A ball screw's bearings sit in a block that is bolted to a plate. This ring, caught between the two, holds the bearings' outer rings in place.

Datum: the joint face of block and plate, on the screw's axis; up is into the block.

- Block: bore 35 mm. The outer rings' lower face is 4 mm up; only the outer 3 mm of its radius may be touched.
- Plate: pocket 46 mm in diameter and 4.5 mm deep, with a 29 mm hole in its floor. A 0.5 mm shim, 35 x 45 mm, lies on the floor and is picked at assembly to set the clamping.
- A locknut of 24 mm diameter turns inside, from 4 mm up to 4.6 mm down.
- The ring also centres the block on the plate.
- Push from the bearings: up to 12 kN when the cylinder hits its end stop.
- 300 a year.

The push passes through a thin nose onto the bearing's outer ring. Inside its chamfer that nose has about 244 mm² of face, so 12 kN makes 49 MPa. The twist is harder on the ring: the shim's 35 mm hole leaves nothing under the nose, and from the middle of the nose's face to the middle of the shim is 4.3 mm. That makes a hoop bending moment of 12 kN x 4.3 mm / 2π = 8.2 Nm, and about 230 MPa at the nose's inner edge. C45 yields above 300 MPa, so the ring holds: the nose sinks by about 0.014 mm under the hit and springs back to its length, which the clamping depends on.

It is a stepped ring, 8 mm long. The nose is Ø34.94 and reaches 4 mm into the block; the flange is Ø45.94 and sits in the plate's pocket. Each has 0.06 mm of play, close enough to centre the two pieces on each other. Both diameters and the bore are turned in one chucking, since any runout between them would shift the screw against the plate.

The flange stops 0.5 mm short of the block's face. If it touched there, the bolts would clamp the flange and leave the bearings loose. The Ø29 bore clears the locknut by 2.5 mm all round.

The model, in FreeCAD:

```python
"""Bearing retainer. Clamps the outer rings, and centres the block on the motor plate."""

import FreeCAD as App
import Part
from FreeCAD import Vector

LEAD_IN = 0.5
BLOCK_Z = 108
THRUST_D = 35
THRUST_Z = 112
THRUST_LIP = 29
RETAINER_D = 46
RETAINER_T = 4
RETAINER_GAP = 0.5
PILOT_PLAY = 0.06


def half_section(*points):
    """A profile of (radius, z) to be turned about Z."""
    corners = [Vector(r, 0, z) for r, z in points]
    return Part.Face(Part.makePolygon(corners + corners[:1]))


f, n, b = (RETAINER_D - PILOT_PLAY) / 2, (THRUST_D - PILOT_PLAY) / 2, THRUST_LIP / 2
top = THRUST_Z - BLOCK_Z
ring = half_section((b, -RETAINER_T), (f - LEAD_IN, -RETAINER_T), (f, LEAD_IN - RETAINER_T), (f, -RETAINER_GAP), (n, -RETAINER_GAP),
                    (n, top - LEAD_IN), (n - LEAD_IN, top), (b, top)).revolve(Vector(0, 0, 0), Vector(0, 0, 1), 360)

result = ring
Part.show(result)
```
